Two servos, one above the other, move a robot's wrist, or its neck, through pushrods. One frame carries them between a turning spindle and a small cross joint. Datum: the cross's centre; z toward the spindle; mm.

- Spindle: a hub with two flats, x ±14.25, z 128 to 136, end face at z 125.5. It has M4 threads across the flats at z 132; another lies behind it on its axis, from z 148.5 up.
- Servos: 28.5 wide, 46.5 long, 34 deep, the output 11.25 from the upper end. Outputs at x −3: one at z 109 facing +y, its case's face at y 17; one at z 62 facing −y, its case's face at y −15.8. Threads for M2.5 in their sides, 11 behind the face, 4 and 28 below the output.
- Cross: 16 wide along x; turns on a 4 mm pin along x.
- A fork swings round the cross, its cheeks at y ±15.5.
- Bending: 8 N m at most.
- 30 a year, one design for wrists and neck.

Everything joins in one plane, so the frame is a flat profile, milled from both sides out of 6061-T6, 19 thick. That keeps it well inside the swinging fork.

One window, 28.6 × 97, takes both servos end to end; together they are 93 long. Legs 3 mm thick run down beside them, and M2.5 screws go in from both sides. The servos stand 3 mm off the middle, so both legs step over by 3 mm below the hub.

At the top the legs grip the spindle's flats with 0.05 mm of play on each side. A screw through the 2.5 mm bridge draws the hub down, and an 8 mm hole in the lower floor lets its driver through before the servos go in.

Below, two cheeks 16.3 apart hold the cross. Their holes are reamed to 3.98, so the pin is a press fit and the cross turns on it.

At the legs' screw holes, 8 N m gives about 32 MPa.

The part in FreeCAD (millimetres):

```python
"""Gimbal spine."""

import math
import FreeCAD as App
import Part
from FreeCAD import Vector


def grid(xs, ys):
    return [(x, y) for x in xs for y in ys]


METRIC = {2: (0.4, 2.3, 3.8, 2, 1.5), 2.5: (0.45, 2.9, 4.5, 2.5, 2), 3: (0.5, 3.4, 5.5, 3, 2.5), 4: (0.7, 4.5, 7, 4, 3), 5: (0.8, 5.5, 8.5, 5, 4), 6: (1, 6.6, 10, 6, 5), 8: (1.25, 9, 13, 8, 6)}
LEAD_IN = 0.4
SMALL = (28.5, 11.25, 35.25, 34, 2.5)
SMALL_SIDE_HOLES = grid((4, 28), (-11, -23))
LEG = 3
LEG_X = SMALL[0] / 2 + 0.05
HUB_FROM = 25
HUB_END = 35.5
HUB_SCREW_Z = 29
GIMBAL_L, SPINE_T = 161, 19
SPINE_BRIDGE = GIMBAL_L - HUB_END - 2.5
SPINE_JOG, JOG_Z = 3, (127, 122)  # the servos stand so far off the middle, so that the upper servo's crank clears the cover round the arm, and its pushrod the cable socket on the lower servo's back
ROD_SERVOS = ((1, -SPINE_JOG, 109, 1.5), (-1, -SPINE_JOG, 62, 0.3))
SERVO_FACE = 15.5
CROSS = (16, 30.6, 9)
CROSS_PIN = 4
X = Vector(1, 0, 0)
Z = Vector(0, 0, 1)
SIDES = (1, -1)


def peg(at, way, d, length):
    return Part.makeCylinder(d / 2, length, at, way)


def bores(holes, d, depth):
    """Holes given as (mouth, way in)."""
    return [peg(at, way, d, depth) for at, way in holes]


def lead_ins(holes, d):
    """Chamfers at the mouths of holes that take a pin."""
    return [Part.makeCone(d / 2 + LEAD_IN + 0.5, d / 2, LEAD_IN + 0.5, at, way) for at, way in raised(holes, 0.5)]


def down(points, z, way=-1):
    return [(Vector(x, y, z), Z * way) for x, y in points]


def flanks(points, x):
    """Holes at (y, z) into both faces at +x and -x."""
    return [(Vector(s * x, y, z), X * -s) for s in SIDES for y, z in points]


def raised(holes, by):
    return [(at - way * by, way) for at, way in holes]


def outline(*corners):
    """A polygon of (x, z) on the spine's -y side; a corner with a third number is rounded by it."""
    points = [Vector(c[0], -SPINE_T / 2, c[1]) for c in corners]
    bends = []
    for i, c in enumerate(corners):
        p = points[i]
        if len(c) == 2:
            bends.append([p])
            continue
        r = c[2]
        a = (points[i - 1] - p).normalize()
        b = (points[(i + 1) % len(points)] - p).normalize()
        half_angle = a.getAngle(b) / 2
        reach = r / math.tan(half_angle)
        middle = (a + b).normalize() * (r / math.sin(half_angle) - r)
        bends.append([p + a * reach, p + middle, p + b * reach])
    edges = []
    for i, bend in enumerate(bends):
        if len(bend) == 3:
            edges.append(Part.Arc(*bend).toShape())
        edges.append(Part.LineSegment(bend[-1], bends[(i + 1) % len(bends)][0]).toShape())
    return Part.Face(Part.Wire(edges))


def window(at, size, radius):
    (x, z), (w, h) = at, size
    return outline(*[(x + i * w / 2, z + j * h / 2, radius) for i, j in ((-1, -1), (1, -1), (1, 1), (-1, 1))])


def hub_seat(face):
    """Corners of the two legs that grip a spindle's hub, where the face of the servo that turns the spindle is at that height."""
    return [(LEG_X + LEG, face - HUB_FROM), (LEG_X, face - HUB_FROM), (LEG_X, face - HUB_END, 2.6)]


def hub_screws(face):
    return flanks([(0, face - HUB_SCREW_Z)], LEG_X + LEG)


def draw_screw(bridge):
    """Through the frame's bridge, whose underside is at that height, and the spindle into the threaded piece behind it: it draws all three together."""
    return down([(0, 0)], bridge, 1)


def rod_servo_screws():
    return [(at + X * x, way) for s, x, height, out in ROD_SERVOS for at, way in flanks([(s * (SERVO_FACE + out + z), height - y) for y, z in SMALL_SIDE_HOLES[::2]], LEG_X + LEG)]


def jogged(half, below):
    """A side of the spine from its hub down, and the other side back up: both step over at its bridge."""
    right, left = ([(s * x, z, *r) for x, z, *r in half[:below]] + [(s * half[below][0] - over, z + rise, 4) for over, z in zip((0, SPINE_JOG), JOG_Z)] + [(s * half[below][0] - SPINE_JOG, *half[below][1:])]
                   + [(s * x, z, *r) for x, z, *r in half[below + 1:]] for s, rise in ((1, -2.5), (-1, 0)))
    return right + left[::-1]


floor, cheek = ROD_SERVOS[1][2] - SMALL[2] - 0.75, CROSS[0] / 2 + 0.15
across = Vector(0, SPINE_T, 0)
spine = outline(*jogged([*hub_seat(GIMBAL_L)[::-1], (LEG_X + LEG, floor - 3.5, 0.5), (cheek + LEG, floor - 3.5, 2.6), (cheek + LEG, -6), (cheek, -6), (cheek, floor - 3.5, 2.6)], 3)).extrude(across)
spine = spine.cut(window((-SPINE_JOG, (SPINE_BRIDGE + floor) / 2), (2 * LEG_X, SPINE_BRIDGE - floor), 2.6).extrude(across))

cuts = bores(hub_screws(GIMBAL_L) + draw_screw(SPINE_BRIDGE), METRIC[4][1], LEG)
cuts.append(peg(Vector(0, 0, floor), Z * -1, 8, 3.5))  # the draw screw's driver
cuts += bores(rod_servo_screws(), METRIC[2.5][1], LEG)
cuts += bores(flanks([(0, 0)], cheek + LEG), CROSS_PIN - 0.02, LEG)
cuts += lead_ins(flanks([(0, 0)], cheek + LEG), CROSS_PIN - 0.02)
for tool in cuts:
    spine = spine.cut(tool)

result = spine.removeSplitter()
Part.show(result)
```
